- Hood over the back of a right hand, 80–94 mm wide and 24–34 mm thick. It ties a hand control's two sides together over the knuckles.
- Datum: hand frame origin at the wrist; x ahead, y across (little finger negative), z up.
- Near side: 5 mm link with its outer face at y = -53, screw at x 84.5, z 45. Side plate's inner face at y = -65, screw passing through to the link at x 85.5, z 53.5.
- Far side: plate's inner face at y = 65, screw at x 85.5, z 53.5.
- Both plates have a 5.3 mm pocket at x 92.5, z 45.5.
- Palm bar: screw from below at x 91.4, y 56.5.
- Far stop pin, 3 mm, at x 104.2, z 49.8: its inner end, at y = 50, pushes with up to 160 N.
- Far finger cage: its hub, 21 mm across, turns about x 116, z 43, from y = 48 to 53.5; a gear wheel on it, 37 mm across, turns from there to y = 56.5.
- Carries a glued 4 mm foam sleeve outside, a glued 1.5 mm leather band over the knuckle arch, a 15 mm deep knuckle pad inside, and a bundle of sensor leads.
- 12 a year.

Double curves, two solid feet and an arch in one piece would need a costly mould for 12 a year, so the shell is sintered from PA12 powder.

The hood is 2.2 mm thick and follows the back of the hand, set in by the sleeve's 4 mm so the foam lies over it. Ahead it thickens into a knuckle arch, hollowed for the pad.

A foot at each side fills the space out to its side plate. Pegs 5 mm across enter the plates' pockets, so a plate with one screw can't turn. Threads are melted-in M3 inserts, in 4 mm holes 6.5 mm deep, because screws in bare nylon wear loose with repairs.

From the far foot a 4.8 mm thick stay reaches out to hold the stop pin's inner end. They overlap by 2.8 mm: 160 / (3 x 2.8) = 19 MPa. Without it the pin would hang from the plate alone. A small eye on the near side guides the leads.

CAD program (build123d, mm):

```python
"""Hand shell. The hood over the back of the hand, with the knuckle arch, a foot for each side plate and an eye for the leads."""

import functools
import math
from build123d import *

HAND_AT = (4.5, -4)  # across and up; the second brings the heights in FOOT_ENDS into the hand frame
FINGER_PIVOT = (116, 43)
PLATE = 4  # acetal plates and aluminium strip
INSERT_D = 4
INSERT_HOLE = 6.5
PIN_D = 3
STOP_R = 13.6


def polar(r, angle, about=(0, 0)):
    return (about[0] + r * math.cos(math.radians(angle)), about[1] + r * math.sin(math.radians(angle)))


def turned(point, angle, about=(0, 0)):
    return polar(point[1], angle + 90, polar(point[0], angle, about))


FRONT_BLOCK = (13.5, 25.5)
HAND_Y, SIDE_Y = 48, 65  # half the clear width for the hand, which takes a large man's 94; inner faces of the side plates
WRIST_LINK = 5  # thick
WRIST_LINK_Y = HAND_Y + WRIST_LINK
FOOT_ENDS = (-21, 8.3)
PALM_AT, PALM_LEAN = (88, 40.5), -7  # a point on the side plates' lower edge, and its slope
PALM_SCREW = 4.6
FAR_PALM_SCREW = 3.4  # lies further back, so that the shell's far foot keeps a full wall round its insert
WIDE_HOLE = 3.8  # for an M3 screw between a printed piece and a cut one
FINGER_STOP = 150
SIDE_SCREW, FRAME_SCREW = (85.5, 53.5), (84.5, 45)
SIDE_PEG, SIDE_PEG_D, SIDE_POCKET = (92.5, 45.5), 5, 3  # keeps a side plate from turning on its screw
BACK = [(4, 48, 8, 55, 2), (18, 52, 9, 60.5, 2), (35, 54, 11, 66, 2), (51, 55, 18, 70, 2.1), (66, 56, 29, 75, 2.5), (80, 59, 39, 80, 3.2), (96, 61, 44, 84, 3.5), (114, 61, 44, 83, 3.5)]
KNUCKLES = [(82, 58, 50, 79, 3), (90, 61.5, 50, 89, 3), (98, 62.5, 50, 95, 3), (105, 62, 50, 92, 3), (112, 59, 50, 82, 3)]
SLEEVE = 4
SHELL = 2.2
BAND_REAR = 86
BAND_FRONT = 108.5
ARCH_RIB_X = 100.5
ARCH_RIB_WIDTH = 7
ARCH_RIB = (67.5, 86.5)
RIB_HEIGHT = 1.5
SHELL_HEM = [(14, 66), (29, 33), (33, 29), (41, 30.5), (53, 43), (63, 55), (68, 57), (81, 59), (81, 56), (90, 56), (90, 63), (95, 68), (BAND_FRONT, 68)]
ARCH_HEM = [(BAND_REAR, 57), (90.5, 57), (90.5, 63), (95, 67.5), (BAND_FRONT, 67.5)]
FOOT = [turned((-7.5, 0), PALM_LEAN, PALM_AT), turned((8, 0), PALM_LEAN, PALM_AT), (96, 49), (90.5, 52), (90.5, 60), (80.5, 60)]
SKIRT = [(52.5, 37, 1), (57.5, 38.5, 3), (61.5, 47, 0), (62, 53, 0), (65, 57.5, 0), (62.5, 57.5, 2), (52.5, 45.5, 3)]  # covers the wrist link on the near side
STAY_ROOT, STAY_WIDTH, STAY = (87, 47), 8.4, 4.8  # holds the inner end of the far finger stop pin
HAND_PAD_X, HAND_PAD, HAND_PAD_TOP, HAND_PAD_CORNER, HAND_PAD_UNDER = 91, 15, 86, 20, (63, 60)
EYE_AT, EYE_WAY, EYE_D, EYE_WALL, EYE_WIDTH = (58, -47, 58.5), (-6, -1.5, -7), 5, 1.8, 3  # anchors the hand's leads
CAGE_HUB_R = 10.5
OVER = Rot(180, 0, 0)


def hull(circles):
    """The outline drawn tight round circles, listed anticlockwise."""
    ways = []
    for (a, ra), (b, rb) in zip(circles, circles[1:] + circles[:1]):
        ways.append(math.degrees(math.atan2(b[1] - a[1], b[0] - a[0]) - math.acos((ra - rb) / math.dist(a, b))))
    with BuildSketch() as outline:
        with BuildLine():
            for k, (centre, r) in enumerate(circles):
                after, r_after = circles[(k + 1) % len(circles)]
                CenterArc(centre, r, ways[k - 1], (ways[k] - ways[k - 1]) % 360)
                Line(polar(r, ways[k], centre), polar(r_after, ways[k], after))
        make_face()
    return outline.sketch


def rounded(corners):
    """A polygon of corners (x, y, radius)."""
    with BuildSketch() as outline:
        with BuildLine():
            Polyline(*[c[:2] for c in corners], close=True)
        make_face()
        for x, y, r in corners:
            if r:
                fillet(outline.vertices().sort_by_distance((x, y, 0))[0], r)
    return outline.sketch


FINGER_STOP_AT = polar(STOP_R, FINGER_STOP, FINGER_PIVOT)


def wrist_link_outline():
    """The near side's link, seen from the side; the shell is cut away round it."""
    (rear, front), (low, high) = FRONT_BLOCK, (z - HAND_AT[1] for z in FOOT_ENDS)
    under = [(rear + 0.5, low, 3), (front - 0.5, low, 3), (front - 0.5, -4.5, 1.5), (42, 4, 6), (55, 30, 12), (72, 41, 15), (*turned((-5, 0), PALM_LEAN, PALM_AT), 0), (*turned((9, 0), PALM_LEAN, PALM_AT), 2)]
    over = [(108, 47, 0), (108, 53, 0), (92, 53, 3), (88, 58, 3), (64, 55, 6), (43, 30, 0), (28.5, high, 4), (rear + 0.5, high, 3)]
    with BuildSketch() as outline:
        add(rounded(under + over))
        with Locations(FINGER_PIVOT):
            Circle(CAGE_HUB_R + 0.4, mode=Mode.SUBTRACT)
    return outline.sketch


def dome(rows, inset=0.0):
    """A smooth solid through arched sections, inset from the rows; its sides run straight down to a flat bottom."""
    sections = []
    for k, (x, half, widest, top, fullness) in enumerate(rows):
        before, after = rows[max(k - 1, 0)], rows[min(k + 1, len(rows) - 1)]
        a, b = half - inset, top - widest - inset * math.hypot(1, (after[3] - before[3]) / (after[0] - before[0]))
        points = []
        for angle in range(0, 181, 15):
            c, s = polar(1, angle)
            reach = (abs(c) ** fullness + abs(s) ** fullness) ** (-1 / fullness)
            points.append(Vector(x, a * c * reach, widest + b * s * reach))
        feet = [points[-1], Vector(x, -a, -inset - 4), Vector(x, a, -inset - 4), points[0]]
        crown = Edge.make_spline(points, tangents=[(0, 0, 1), (0, 0, -1)], parameters=list(range(len(points))))
        sections.append(Wire([crown, *(Edge.make_line(p, q) for p, q in zip(feet, feet[1:]))]))
    return Solid.make_loft(sections)


@functools.cache
def back(inset):
    return dome(BACK, inset)


@functools.cache
def knuckles(inset):
    return dome(KNUCKLES, inset)


def above(hem):
    """All that lies over a hem line, seen from the side."""
    with BuildPart() as room:
        with BuildSketch(Plane.XZ):
            Polygon(*hem, (hem[-1][0], 110), (hem[0][0], 110), align=None)
        extrude(amount=80, both=True)
    return room.part


def arch_rib(room=0.0):
    """The rib on each side of the knuckle arch, seen from the side, with room round it."""
    low, high = ARCH_RIB
    with BuildSketch(Plane.XZ) as outline:
        add(rounded([(ARCH_RIB_X + side * (ARCH_RIB_WIDTH / 2 + room), z, r) for side, z, r in ((-1, low, 0), (1, low, 0), (1, high + room, 3 + room), (-1, high + room, 3 + room))]))
    return outline.sketch


def arch_ribs(out=0.0, room=0.0):
    """The ribs, or what lies this far outside their crowns and flanks."""
    with BuildPart() as ribs:
        add(knuckles(-RIB_HEIGHT - out))
        extrude(arch_rib(room), amount=SIDE_Y + PLATE, both=True, mode=Mode.INTERSECT)
    return ribs.part


def to_near(y, at=(0, 0), turn=0):
    """Places a flat piece across the hand, with its z toward the little finger's side."""
    return Pos(at[0], y, at[1]) * Rot(90, 0, 0) * Rot(0, 0, turn)


def to_far(y, at=(0, 0), turn=0):
    """The same, turned over: its z points to the thumb's side."""
    return to_near(y, at, turn) * Rot(180, 0, 0)


PALM = Pos(PALM_AT[0], 0, PALM_AT[1]) * Rot(0, -PALM_LEAN, 0)
PALM_SCREWS = [(PALM_SCREW, -HAND_Y - WRIST_LINK / 2), (FAR_PALM_SCREW, (HAND_Y + SIDE_Y) / 2)]  # into the wrist link, and into the far foot
INSERT_SEATS = [to_far(-WRIST_LINK_Y, FRAME_SCREW), to_far(SIDE_Y, SIDE_SCREW), PALM * Pos(*PALM_SCREWS[1]) * OVER]


def stay_outline():
    """An arm from the shell's far foot to the stop pin, cut back for the cage's hub."""
    with BuildSketch() as outline:
        add(hull([(STAY_ROOT, STAY_WIDTH / 2), (FINGER_STOP_AT, STAY_WIDTH / 2)]))
        with Locations(FINGER_PIVOT):
            Circle(CAGE_HUB_R + 0.4, mode=Mode.SUBTRACT)
        with Locations(FINGER_STOP_AT):
            Circle((PIN_D + 0.3) / 2, mode=Mode.SUBTRACT)
    return outline.sketch


def hand_pad_outline():
    """Seen along the arm."""
    (middle, ends), half = HAND_PAD_UNDER, HAND_Y
    with BuildSketch() as outline:
        with BuildLine():
            FilletPolyline((-half, ends), (-half, HAND_PAD_TOP), (half, HAND_PAD_TOP), (half, ends), radius=HAND_PAD_CORNER)
            ThreePointArc((half, ends), (0, middle), (-half, ends))
        make_face()
    return outline.sketch


eye = Plane(EYE_AT, x_dir=(EYE_WAY[2], 0, -EYE_WAY[0]), z_dir=EYE_WAY)
with BuildPart() as arch:
    add(knuckles(0))
    add(above(ARCH_HEM), mode=Mode.INTERSECT)
with BuildPart() as shell:
    add(back(SLEEVE))
    add(above(SHELL_HEM), mode=Mode.INTERSECT)
    add(arch.part)
    add(arch_ribs())
    extrude(Plane.XZ.offset(WRIST_LINK_Y + SHELL) * rounded(SKIRT), amount=WRIST_LINK + 4 * SHELL, dir=(0, 1, 0))
    extrude(eye * hull([((0, 0), EYE_D / 2 + EYE_WALL), ((-EYE_D, 0), EYE_D / 2)]), amount=EYE_WIDTH / 2, both=True)
    with Locations(eye):
        Hole(EYE_D / 2, EYE_WIDTH)
    add(back(SLEEVE + SHELL), mode=Mode.SUBTRACT)
    extrude(Plane.YZ.offset(HAND_PAD_X) * hand_pad_outline(), amount=HAND_PAD, dir=(1, 0, 0), mode=Mode.SUBTRACT)
    extrude(Plane.XZ * offset(wrist_link_outline(), 0.3, mode=Mode.PRIVATE), amount=WRIST_LINK_Y, dir=(0, -1, 0), mode=Mode.SUBTRACT)
    for side, inner in ((1, WRIST_LINK_Y), (-1, HAND_Y)):
        with BuildSketch(Plane.XZ.offset(side * SIDE_Y)):
            Polygon(*FOOT, align=None)
        extrude(amount=side * (inner - SIDE_Y))
        with BuildSketch(Plane.XZ.offset(side * SIDE_Y)):
            with Locations(SIDE_PEG):
                Circle(SIDE_PEG_D / 2)
        extrude(amount=side * (SIDE_POCKET - 0.5))
    extrude(Plane.XZ.offset(-HAND_Y) * stay_outline(), amount=STAY, dir=(0, 1, 0))
    with Locations(INSERT_SEATS):
        Hole(INSERT_D / 2, INSERT_HOLE)
    with Locations(to_near(-SIDE_Y, SIDE_SCREW)):
        Hole(WIDE_HOLE / 2, SIDE_Y - WRIST_LINK_Y)

result = shell.part
```
